This case holds a driven hip joint, left or right, on a walking robot used indoors; four are made a year. Measured from the hip axis and the middle plane, a drum 92 mm across and 31 mm thick (away from the link, only 86 mm across in the outer 3.5 mm of each side) with a 45 mm wide link turns inside from 31 degrees behind plumb to 104 ahead, on two pivots with 44 mm plugs and flanges 66 mm across and 2.2 mm thick, seated 22.5 mm out under rings with six M5 screws on a 54 mm circle; a mounting plate takes six M4 on 85 mm at 24.5 mm, both circles with a screw straight behind the axis, and a 3.6 mm lead must reach the inboard pivot from a cover 63 mm behind, tilted up 26 degrees, with two M3 screws 44.5 mm above and 43.5 mm below the axis along its face. A stop bar with two M4 screws 40 mm apart ends the forward swing, on a front face 27 mm from the axis, tilted up 4 degrees, its screws 47 mm up that face from the axis; loads are 1,000 N upward, 72 N m sideways and 36 N m on either stop.

Both pivots need bores in line under a sideways load, so the case is one block of 7075-T6 with two 8.5 mm cheeks, 32 mm apart. The drum then has 0.5 mm of room on each side. The sideways moment and the weight put about 72,000/38.5 + 500 = 2.4 kN on one cheek's bore.

Behind the link a bridge joins the cheeks, 26.7 mm from the axis, and ends the backward swing. At 36 N m it takes about 0.7 kN. The seats for the flanges are 2 mm deep, so the flanges stand 0.2 mm proud and the rings clamp them.

Each cheek has a channel for the lead, 4.5 mm deep, and the M4 threads for the mounting plate. With both on both sides, one case serves left and right.

It is milled with a window from the cover's side and a slot from the other in two directions. The inside corners of window and slots have a 7.5 mm radius.

The part in FreeCAD (millimetres):

```python
"""Hip case, drawn round the hip axis (Z) from its middle plane, with the cover's face upright at -X.
In place, -X points backward and 26 degrees up, so the names BACKWARD and FORWARD below are the wrong way round.
"""

import math
import FreeCAD as App
import Part
from FreeCAD import Vector

KNEE_RANGE = (-5, 100)  # only the 5 is used: the hip's 31 degrees backward, less the tilt of 26
PITCH = {2.5: 0.45, 3: 0.5, 4: 0.7, 5: 0.8, 6: 1}
LEAD_IN = 0.5
LINK_W = 45
CASE_W, CASE_GAP, CHEEK_R = 49, 32, 47.5
CASE_TOP = 53.5
CASE_ROOF = 48.5
CASE_BACK = 27
HIP_FRONT = 63
HIP_TOP = 48.5
WINDOW = (-39.5, 40.5)
CASE_R, BLEND = 7.5, 4.2  # inside corners
BRIDGE = (LINK_W / 2 + CHEEK_R * math.sin(math.radians(-KNEE_RANGE[0]))) / math.cos(math.radians(KNEE_RANGE[0]))
HIP_TILT, HIP_STOP_TURN, HIP_SLOT_END = 26, 30, -7
GUARD_THREAD = 7
STOP_THREAD = 8.5
CASE_BORE = 44
FLANGE_RECESS = 66.4
RECESS_DEPTH = 2
CHANNEL_Z = CASE_GAP / 2 + 4.5  # cable channels in the cheeks
HIP_CHANNELS = [(-8, 8, -19, 6)]
GUARD_SCREWS = (-43.5, 44.5)
RING_PCD = 54
STOP_SCREW = 47
STOP_SPAN = 40
MOUNT_PCD = 85
DOWN = Vector(0, 0, -1)
BACKWARD = Vector(1, 0, 0)
FORWARD = Vector(-1, 0, 0)


def polar(r, angle):
    return r * math.cos(math.radians(angle)), r * math.sin(math.radians(angle))


def circle_of(pcd, count, start=0):
    return [polar(pcd / 2, start + 360 * k / count) for k in range(count)]


def at(points, z):
    return [Vector(x, y, z) for x, y in points]


def hole(points, way, d, depth):
    return [Part.makeCylinder(d / 2, depth, p, way) for p in points]


def countersink(points, way, d, top):
    return [Part.makeCone(top / 2, d / 2, (top - d) / 2, p, way) for p in points]


def blind_thread(points, way, d, depth):
    return hole(points, way, d, depth) + hole(points, way, round(d - PITCH[d], 2), depth + 2 * PITCH[d])


def seat(z, way, d, depth):
    """A bore on the axis, with its lead-in."""
    return hole([Vector(0, 0, z)], way, d, depth) + countersink([Vector(0, 0, z)], way, d, d + 2 * LEAD_IN)


HIP_STOP = App.Rotation(Vector(0, 0, 1), HIP_STOP_TURN)


def slot(x, length, y0, y1, half, r):
    box = Part.makeBox(length, y1 - y0, 2 * half, Vector(x, y0, -half))
    return box.makeFillet(r, [e for e in box.Edges if e.BoundBox.XLength > 1])


def case_insides(front, phase, channels, stop):
    """Window, cable channels, bores, and the threads for rings, cover and stop bar."""
    tools = [slot(-front, 2 * front, *WINDOW, CASE_GAP / 2, CASE_R)]
    for y0, y1, end, r in channels:
        tools.append(slot(-front, front + end, y0, y1, CHANNEL_Z, r))
    for s in (-1, 1):
        way = Vector(0, 0, -s)
        tools += hole([Vector(0, 0, s * CASE_W / 2)], way, FLANGE_RECESS, RECESS_DEPTH)
        tools += seat(s * (CASE_W / 2 - RECESS_DEPTH), way, CASE_BORE, CASE_W / 2)
    tools += hole(at(circle_of(RING_PCD, 6, phase), CASE_W / 2), DOWN, 5, CASE_W)
    tools += blind_thread([Vector(-front, y, 0) for y in GUARD_SCREWS], BACKWARD, 3, GUARD_THREAD)
    way = stop.multVec(FORWARD)
    screws = [stop.multVec(Vector(CASE_BACK, STOP_SCREW, s * STOP_SPAN / 2)) for s in (-1, 1)]
    tools += blind_thread(screws, way, 4, STOP_THREAD)
    return tools


corner, ridge = [HIP_STOP.multVec(Vector(*p, 0)) for p in ((CASE_BACK, CASE_TOP), (0, CASE_TOP))]
valley = Vector(ridge.x + (HIP_TOP - ridge.y) / math.tan(math.radians(HIP_STOP_TURN)), HIP_TOP, 0)

# Inside corner between the round cheek and the stop's flat
blend_x = CASE_BACK + BLEND
blend_y = math.sqrt((CHEEK_R + BLEND) ** 2 - blend_x ** 2)
blend_centre = HIP_STOP.multVec(Vector(blend_x, blend_y, 0))
blend_start = blend_centre * (CHEEK_R / (CHEEK_R + BLEND))
blend_end = HIP_STOP.multVec(Vector(CASE_BACK, blend_y, 0))
blend_way = (blend_start - blend_centre) + (blend_end - blend_centre)
blend_mid = blend_centre + blend_way * (BLEND / blend_way.Length)

# Inside corner at the valley
setback = CASE_R * math.tan(math.radians(HIP_STOP_TURN / 2))
valley_start = valley + Vector(*polar(setback, HIP_STOP_TURN), 0)
valley_end = valley - Vector(setback, 0, 0)
valley_mid = valley_end + Vector(0, CASE_R, 0) + Vector(*polar(CASE_R, HIP_STOP_TURN / 2 - 90), 0)

bottom = Vector(0, -CHEEK_R, 0)
front_top = Vector(-HIP_FRONT, HIP_TOP, 0)
front_bottom = Vector(-HIP_FRONT, -CHEEK_R, 0)
cheek = Part.Wire([
    Part.Arc(bottom, Vector(CHEEK_R, 0, 0), blend_start).toShape(),
    Part.Arc(blend_start, blend_mid, blend_end).toShape(),
    Part.LineSegment(blend_end, corner).toShape(),
    Part.LineSegment(corner, valley_start).toShape(),
    Part.Arc(valley_start, valley_mid, valley_end).toShape(),
    Part.LineSegment(valley_end, front_top).toShape(),
    Part.LineSegment(front_top, front_bottom).toShape(),
    Part.LineSegment(front_bottom, bottom).toShape(),
])
cheek.translate(Vector(0, 0, -CASE_W / 2))
case = Part.Face(cheek).extrude(Vector(0, 0, CASE_W))

tools = [slot(-BRIDGE, 2 * CHEEK_R, -2 * CHEEK_R, 0, CASE_GAP / 2, CASE_R)]
stop_slot = slot(HIP_SLOT_END, 2 * CHEEK_R, 0, CASE_ROOF, CASE_GAP / 2, CASE_R)
stop_slot.rotate(Vector(0, 0, 0), Vector(0, 0, 1), HIP_STOP_TURN)
tools.append(stop_slot)
tools += case_insides(HIP_FRONT, HIP_TILT, HIP_CHANNELS, HIP_STOP)
tools += hole(at(circle_of(MOUNT_PCD, 6, HIP_TILT), CASE_W / 2), DOWN, 4, CASE_W)
for tool in tools:
    case = case.cut(tool)

result = case.removeSplitter()
Part.show(result)
```
